On top of a laboratory robot's torso is the opening through which a technician reaches the arms' plugs. This part closes it.

Measured from the middle of the opening:
- The opening is an oval of 128 x 60 mm, in a flat, milled pad of 158 x 90 mm.
- The pad has six M4 threads, at (±71, 0) and (±35.5, ±32).
- A flat rubber seal lies between pad and cover, and must be pressed evenly.
- It is opened whenever an arm is exchanged, and wiped with disinfectant every day. Sleeves and cloths must not catch on its edge.
- It carries no load beyond a hand leaning on it.
- 100 are needed a year.

A flat pad and a flat seal ask for a flat plate. I cut it by laser from 5052 aluminium, with its six 4.5 mm holes in the same run, so it needs no tool and no casting pattern.

The plate is an oval of 156 x 88 mm and stays 1 mm inside the pad's edge, so a small shift in its holes never makes it overhang. It is 4 mm thick: the longest gap between screws is 71 mm, and a thin sheet would bow up there and let the seal go slack.

That thickness would leave a step for cloths to catch on. So the upper edge gets a 2.5 mm bevel all round, which leaves only 1.5 mm upright. Tumbling takes off the burrs, and paint protects it from the disinfectant.

The part in CadQuery (millimetres):

```python
"""Top cover."""

import math
import cadquery as cq

CLEAR = {2: 2.2, 3: 3.4, 4: 4.5, 5: 5.5, 6: 6.6, 16: 18}
COVER_SCREW = 4
OVAL = (78, 44)
OVAL_RIM = 14
OVAL_T = 4
OVAL_BEVEL = 2.5


def polar(radius, angle):
    return radius * math.cos(math.radians(angle)), radius * math.sin(math.radians(angle))


OVAL_SCREWS = [((OVAL[0] - OVAL_RIM / 2) * c, (OVAL[1] - OVAL_RIM / 2) * s) for c, s in (polar(1, 60 * k) for k in range(6))]

result = (
    cq.Workplane("XY")
    .ellipse(*OVAL)
    .extrude(OVAL_T)
    .faces(">Z")
    .edges()
    .chamfer(OVAL_BEVEL)
    .faces(">Z")
    .workplane(origin=(0, 0, 0))
    .pushPoints(OVAL_SCREWS)
    .hole(CLEAR[COVER_SCREW])
)
```
